Rain that runs down the van's right wall must not fall on the seals of the side door, or into the goods when the door is open. Design the piece above the doorway that throws it clear.

Heights are from the road, lengths from the rear face of the box. The wall is a flat 2 mm ASA skin, backed over the doorway by pine up to 2,627 mm and by foam above that. The door frame's head ends at 2,600 mm and stands 3 mm off the skin; the roof's edge profile starts at 2,660 mm. The frame runs from 2,192 to 3,808 mm, and a corner profile begins at 3,830 mm. The door's gasket stands 8 mm off the skin.

There is no load but brushes in the wash and the odd elbow. Sun, frost and salt are daily. 300 a year.

Water has to leave the wall above the frame and drop outside the gasket. A plain angle does this: one leg lies on the wall, the other is the ledge. I take 30 × 20 × 3 mm in 6063-T6, sawn from extruded angle and anodised, so there is no tool to pay for.

The 20 mm leg is on top and carries the water 12 mm past the gasket's face. The 30 mm leg hangs down against the skin and gives a broad strip for adhesive, as screws would find timber behind only its lowest 13 mm, too near the timber's edge to hold well, and would let water in through the skin.

It sits from 2,614 to 2,644 mm, with 14 mm free below and 16 mm above. Its 1,628 mm cover the whole frame, run 12 mm past it at the rear, and stop 22 mm short of the corner profile. The ledge is level and has no lip, so in heavy rain it drips along its whole length.

CAD program (CadQuery, mm):

```python
"""Drip rail, drawn upside down: x runs forward from its rear end, y out from the wall's skin, and z down from the ledge's top."""

import cadquery as cq

PROFILE_T = 3
DRIP_X = (2180, 3808)
length = DRIP_X[1] - DRIP_X[0]
w = 20
h = 30

t = PROFILE_T
result = (
    cq.Workplane("YZ")
    .polyline([(0, 0), (w, 0), (w, t), (t, t), (t, h), (0, h)])
    .close()
    .extrude(length)
)
```
